A swinging link in a toy's leg needs a pivot on the side plate that a child can push in and pull out with two fingers.

Datum: the rim of the plate's boss, on the pivot's axis.

- Below the rim: a 4.15 mm hole. Over its last 1.05 mm it widens to 5.15 mm. It ends 7.9 mm down, where another pin begins.
- Above the rim: the link's eye, 2.8 mm thick and 7.6 mm across, with a 5.5 mm hole. It swings by about 47° once a step, dry, and needs about 0.2 mm of end play.
- Clear height above the rim: 13.3 mm, up to the motor's housing, once the plate is on the toy's body. A pin on that side is fitted and removed with the plate off the body.
- Side load from the link: up to 36 N when a leg jams.
- It must not work loose in walking.
- 800,000 a year; no side action in the mould.

Fingers have to fit and remove it, so it is one ABS moulding with a split, barbed shank and a tab. It lies flat in the mould's parting plane, which forms slot, barbs and tab without side actions.

The link turns on a 5.3 mm journal, 3.0 mm long, which gives the end play. The journal is wider than the hole, so its shoulder stops on the rim. A 7 mm collar keeps the link on.

The shank is 4 mm, with two prongs 1.1 mm thick. Each barb stands 0.3 mm proud of the hole and spreads in the recess. Over nearly 7 mm of prong the strain is about 1.2 %. Its ramps are 35° going in and 60° coming out, for an estimated 4 N in and 11 N out.

The slot closes just at the rim, where the bending is greatest, so the section there is almost solid: 36 × 1.5 / 6.3 = 9 MPa in a jam. Below it the prongs rely on the hole to back them, which is to be tested.

The tab is 7.8 mm wide, dished for fingertips, and ends 12.7 mm above the rim.

CAD program (build123d, mm):

```python
"""Frame pin."""

import math
from build123d import *

PLAY = 0.2  # running clearance across a pivot, and a link's whole end play on it
SLIP = 0.15  # clearance of a fit that only locates
DRAFT = 1
PLATE_FACE = 4.8  # the plate's outer face; this and the heights below are from the hole's far end
BOSS_T = 2.8
EDGE_R = 0.4
LINK_SEAT = PLATE_FACE + PLAY  # seat of the links nearest the plate, clear of its face
JOURNAL_L = BOSS_T + PLAY
LAYER_1 = LINK_SEAT + JOURNAL_L / 2  # middle of the links nearest the plate
LAYER_2 = LAYER_1 + BOSS_T + PLAY / 2  # middle of the link on this pin
FRAME_SHANK = 4
PIN_PRONG = (7.7, 1.1)
BARB = 0.3
BARB_IN, BARB_OUT = 35, 60  # angles of the ramps
RECESS = 1.05
FRAME_JOURNAL = 5.3  # bears on the hole's rim
COLLAR_D, COLLAR_L = 7, 1.6
FLANGE_D, FLANGE_L = 8.2, 1.4
TAB_W, TAB_T, TAB_L, TAB_R = 7.8, 2.2, 6.7, 2.3
TAB_RIM, TAB_DISH = 0.9, 0.35
LOWER_BOSS_TOP = LAYER_2 - JOURNAL_L / 2  # rim of the boss, and so the hole's depth


def post(at, d, start, end, draft=DRAFT):
    """A round boss or core pin along z, d across at start and drafted toward end."""
    tip = d / 2 - abs(end - start) * math.tan(math.radians(draft))
    with BuildPart() as pin:
        with BuildSketch(Plane((*at, 0), x_dir=(1, 0, 0), z_dir=(0, -1, 0))):
            Polygon(*[(0, start), (d / 2, start), (tip, end), (0, end)][::1 if end > start else -1], align=None)
        revolve(axis=Axis((*at, 0), (0, 0, 1)))
    return pin.part


def split_shank(d, length, prong_l, prong_t):
    """From z = 0 down a hole of that length; the barbs at +x and -x spread in the hole's recess."""
    slope = math.tan(math.radians(BARB_OUT))
    crest, tip = length - RECESS + SLIP / 3 + BARB / slope, length - SLIP
    with BuildPart() as shank:
        add(post((0, 0), d, 0, -crest, 0))
        for reach, ramp in (((BARB + SLIP) / slope, BARB_OUT), (crest - tip, BARB_IN)):
            with BuildSketch(Plane.XY.offset(-crest)):
                SlotOverall(d + SLIP + 2 * BARB, d - SLIP)
            extrude(amount=reach, taper=ramp)
        with BuildSketch(Plane.XZ):
            with Locations((0, -tip)):
                SlotOverall(2 * prong_l, d - 2 * prong_t, rotation=90)
        extrude(amount=d, both=True, mode=Mode.SUBTRACT)
    return shank.part


shank = FRAME_SHANK
journal_d = FRAME_JOURNAL
length = LOWER_BOSS_TOP
sunk = 0

r, head = journal_d / 2, JOURNAL_L + COLLAR_L + FLANGE_L
with BuildPart() as pin:
    with BuildSketch(Plane.XZ) as turned:
        Polygon((0, -sunk), (r, -sunk), (r, JOURNAL_L), (COLLAR_D / 2, JOURNAL_L + PLAY / 8), (COLLAR_D / 2, JOURNAL_L + COLLAR_L),
                (FLANGE_D / 2, JOURNAL_L + COLLAR_L + PLAY / 2), (FLANGE_D / 2, head - PLAY), (0, head), align=None)
        fillet(turned.vertices().group_by(Axis.X)[-1], EDGE_R)
    revolve(axis=Axis.Z)
    with Locations((0, 0, -sunk)):
        add(split_shank(shank, length - sunk, *PIN_PRONG))
    with BuildPart() as tab:
        with BuildSketch(Plane.XZ) as outline:
            with Locations((0, head - FLANGE_L / 2)):
                Rectangle(TAB_W, TAB_L + FLANGE_L / 2, align=(Align.CENTER, Align.MIN))
            fillet(outline.vertices().group_by(Axis.Y)[-1], TAB_R)
        extrude(amount=TAB_T / 2, both=True)
        fillet([e for e in tab.edges().filter_by(Plane.XZ) if e.center().Z > head], EDGE_R)
        for side in (1, -1):  # a shallow dish for the fingertip
            with BuildSketch(Plane.XZ.offset(side * TAB_T / 2)) as dish:
                with Locations((0, head + TAB_L / 2)):
                    Rectangle(TAB_W - 2 * TAB_RIM, TAB_L - 2 * TAB_RIM)
                fillet(dish.vertices().group_by(Axis.Y)[-1], TAB_R - TAB_RIM)
            extrude(amount=-side * TAB_DISH, taper=20, mode=Mode.SUBTRACT)

result = pin.part
```
